A refrigerated laboratory cabinet, built 1,000 times a year, needs a floor for its machinery bay that ties four castors to the sheet-steel shell and carries 1,470 N loaded, on uneven ground through only two diagonal castors. Measured from the cabinet's middle (x), front face (y) and the ground (z), the castor plates' tops lie at z 70, centred at x ±270, y 46 and 540, with M6 holes on a 48 mm square; the shell is 648.2 mm wide inside, its side walls start at z 101.8, its front edge is folded back 22 mm at z 100, and its rear ends at y 580. A 10 kg condensing unit with M6 threads at x ±125, y 70 and 390, and a 440 mm wide drip tray slide in from the rear, a bulkhead's foot stands at y 24 to 40, and condensate may drip on all of it.

The floor must pass castor loads into thin shell walls, yet let the machinery slide in from behind. I use 2.28 mm S235, laser cut, folded, welded to the shell and powder coated against the drips. With two castors bearing, each takes 1,470 / 2 = 735 N.

The side walls rise 48 mm, to z 118, and so overlap the shell by 16 mm for spot welds. The front wall rises 30 mm, and the shell's folded edge stands on it. The rear edge is stiffened by a 22 mm flange turned down, because an upright one would block the unit and the tray.

Sixteen 7 mm holes suit M6 weld nuts for the castors; threads cut in the sheet itself would have only about two turns. The condensing unit gets four 7.5 mm holes, whose 1.5 mm of play lets the screws find its threads.

The part in build123d (millimetres):

```python
"""Base. The floor's underside is on z = 0, 70 mm above the ground; x and y run from the cabinet's middle and front face."""

from build123d import *

T = 0.91
T_BASE = 2.28
NUT_HOLE = {3: 3.6, 4: 4.8, 5: 5.8, 6: 7}  # hole over a weld nut, by its thread
W = 650
D = 580
BASE_Z = 70
SHELL_Z = 100
BASE_INSET = 6
BASE_WALL = 48
FLANGE = 22
INNER_W = W - 2 * T
CASTORS, CASTOR_HOLES = [(x, y) for y in (46, 540) for x in (-270, 270)], 48
UNIT_AT = Vector(0, 230, BASE_Z + T_BASE)
UNIT_HOLE, UNIT_HOLES = 8.5, [(x, y) for x in (-125, 125) for y in (-160, 160)]


def fold(plane, corners, t, span, radii=None):
    """Sheet folded round its outside corners, lying to their left, over a span along the plane's normal."""
    with BuildPart() as sheet:
        with BuildSketch(plane.offset(span[0])) as section:
            with BuildLine():
                Polyline(*corners)
                offset(amount=t, side=Side.LEFT)
            make_face()
            for corner, outside in zip(corners[1:-1], radii or [2 * t] * len(corners)):
                for nearest, radius in ((1, outside - t), (0, outside)):
                    fillet(section.vertices().sort_by_distance(corner)[nearest], radius)
        extrude(amount=span[1] - span[0], dir=plane.z_dir)
    return sheet.part


def about(length):
    return -length / 2, length / 2


x, back = INNER_W / 2, D - T
with BuildPart() as base:
    add(fold(Plane.XZ, [(-x, BASE_WALL), (-x, 0), (x, 0), (x, BASE_WALL)], T_BASE, (2 * T_BASE - back, -BASE_INSET - 2 * T_BASE)))
    add(fold(Plane.YZ, [(BASE_INSET, SHELL_Z - BASE_Z), (BASE_INSET, 0), (FLANGE, 0)], T_BASE, about(INNER_W - 4 * T_BASE)))
    # The rear stiffener turns down, so that the condensing unit slides in
    add(fold(Plane.YZ, [(back, T_BASE - FLANGE), (back, T_BASE), (back - FLANGE, T_BASE)], T_BASE, about(INNER_W - 4 * T_BASE)))
    with BuildSketch(Plane.XZ.offset(-back)):
        Polygon((x - 70, T_BASE - FLANGE), (x, T_BASE - FLANGE), (x, -5), align=None)
        mirror(about=Plane.YZ)
    extrude(amount=T_BASE, mode=Mode.SUBTRACT)
    with Locations(*CASTORS), GridLocations(CASTOR_HOLES, CASTOR_HOLES, 2, 2):
        Hole(NUT_HOLE[6] / 2)
    with Locations(UNIT_AT), Locations(*UNIT_HOLES):
        Hole(UNIT_HOLE / 2 - 0.5)

result = base.part
```
